- A loose stop for a robot's waist, which must turn 240° either way and be stopped soon after.
- It slides in a greased, curved track in an aluminium cap. The track is 10 mm wide on a 51 mm radius, 4 mm deep, with round ends; its end centres lie 94° either side of the middle.
- A screw head, 10 mm across, circles above on the same 51 mm radius and pushes it. The head spans 9.5 to 15.5 mm above the track's floor.
- The turning ring that carries the screw has its underside 15.5 mm above that floor.
- Peak waist torque is 98 N m.
- Needed: 1,000 a year, one in each arm.

At 51 mm radius, 98 N m becomes 98/0.051 = 1.9 kN on the end of the dog. It meets a steel screw head again and again, so I mill it from C45 bar, in two set-ups, and blacken it.

The stop angle sets its length. The dog's end centres are 10° either side of its middle, so it can slide 84° each way. Screw head and rounded end touch 11° apart, so the waist stops at 84 + 180 - 10 - 11 = 243°.

It is 9.6 mm wide in the 10 mm track. Its long sides are arcs struck from a centre 5 mm off the waist axis, so they curve a little more tightly than the track's walls.

The height is 15 mm. That gives the screw head 5.5 mm to push on and leaves 0.5 mm under the ring. The dog would have to rise 4 mm to climb out of its track, and the ring prevents that.

CAD program (OpenSCAD, mm):

```openscad
// Waist stop dog.

$fn = 192;

DOG_R = 51;
DOG_W = 9.6;
DOG_H = 15;
DOG_HALF = 10;

function polar(radius, angle, centre = [0, 0]) =
    [centre[0] + radius * cos(angle), centre[1] + radius * sin(angle)];

// The angle at which the straight from circle a to circle b touches both.
function tangent(a, b) =
    atan2(b[1] - a[1], b[0] - a[0])
    - acos((a[2] - b[2]) / norm([b[0] - a[0], b[1] - a[1]]));

// The turn round a circle between two straights; a hollow turns clockwise.
function turn(radius, from, to) =
    radius > 0 ? (to - from + 720) % 360 : -((from - to + 720) % 360);

function arc(c, from, sweep) =
    let (steps = ceil($fn * abs(sweep) / 360))
    [for (i = [0 : steps]) polar(c[2], from + sweep * i / steps, c)];

// A band laid anticlockwise round circles [x, y, radius]; a negative radius is a hollow.
module outline(circles) {
    n = len(circles);
    angles = [for (i = [0 : n - 1]) tangent(circles[i], circles[(i + 1) % n])];
    polygon([
        for (i = [0 : n - 1])
            let (from = angles[(i + n - 1) % n])
            each arc(circles[i], from, turn(circles[i][2], from, angles[i]))
    ]);
}

DOG = [
    [each polar(DOG_R, -DOG_HALF), DOG_W / 2],
    [5, 0, DOG_R - 5 + DOG_W / 2],
    [each polar(DOG_R, DOG_HALF), DOG_W / 2],
    [5, 0, 5 - DOG_R + DOG_W / 2]
];

module dog() {
    linear_extrude(height = DOG_H)
        outline(DOG);
}

dog();
```
